The loading tray of a paper testing bench sticks out 664 mm from the end of the frame. Two arms, 285 mm apart, hold it up. Distances are from the frame's end face.

- The arm is welded to the side of a 38.1 mm square tube. Its top must be level with that tube's top, since one plate lies on both.
- The plate is held by M4 screws from above, at 300 and 620 mm.
- The arm must end inside the plate's edge at 664 mm.
- Worst load: 381 N down at 614 mm, from a person leaning on the tray. The arm itself may bend up to 5 mm there.
- One arm also has a 38.1 mm square post welded to its side, centred at 224 mm, with a 2.4 kg screen.
- Needed: 50 a year.

This is a cantilever with 381 N x 614 mm = 234 N m at its root. I take 38.1 x 2.1 mm square tube in S235, the same section as the member it joins. Tops come level without packing, and the arm's top and bottom walls meet the other tube at the height of its own.

With its rounded corners the tube has a section modulus of about 3,230 mm³, so the root sees 72 MPa. The bend at the load is 2.3 mm.

The arm is sawn to 650 mm, which leaves 14 mm under the plate's edge for an end cap. The top wall has two 6 mm holes for M4 rivet nuts, at 300 and 620 mm. They are drilled after welding, through a template, so that weld pull cannot move them away from the plate's holes.

The part in OpenSCAD (millimetres):

```openscad
// Tray arm.

$fn = 96;

TUBE = 38.1;
TUBE_WALL = 2.1;
HALF_TUBE = TUBE / 2;
RIVET_NUT_HOLE = 6;  // M4
LEAD_IN = 0.5;
TRAY_ARM_LENGTH = 650;
TRAY_ARM_HOLES = [300, 620];
eps = 0.01;

// A bore that something fits, with a lead-in.
module seat(d, depth) {
    translate([0, 0, -eps]) {
        cylinder(d = d, h = depth + eps);
        cylinder(r1 = d / 2 + LEAD_IN + eps, r2 = d / 2, h = LEAD_IN + eps);
    }
}

module rounded_square(size, r) {
    offset(r = r) square(size - 2 * r, center = true);
}

module tube(length) {
    rotate([90, 0, 90])
        linear_extrude(length)
            difference() {
                rounded_square(TUBE, 2 * TUBE_WALL);
                rounded_square(TUBE - 2 * TUBE_WALL, TUBE_WALL);
            }
}

// Seats for rivet nuts in the upper wall of the tube.
module wall_holes(stations) {
    for (x = stations)
        translate([-x, 0, HALF_TUBE])
            rotate([180, 0, 0])
                seat(RIVET_NUT_HOLE, 2 * TUBE_WALL);
}

difference() {
    translate([-TRAY_ARM_LENGTH, 0, 0]) tube(TRAY_ARM_LENGTH);
    wall_holes(TRAY_ARM_HOLES);
}
```
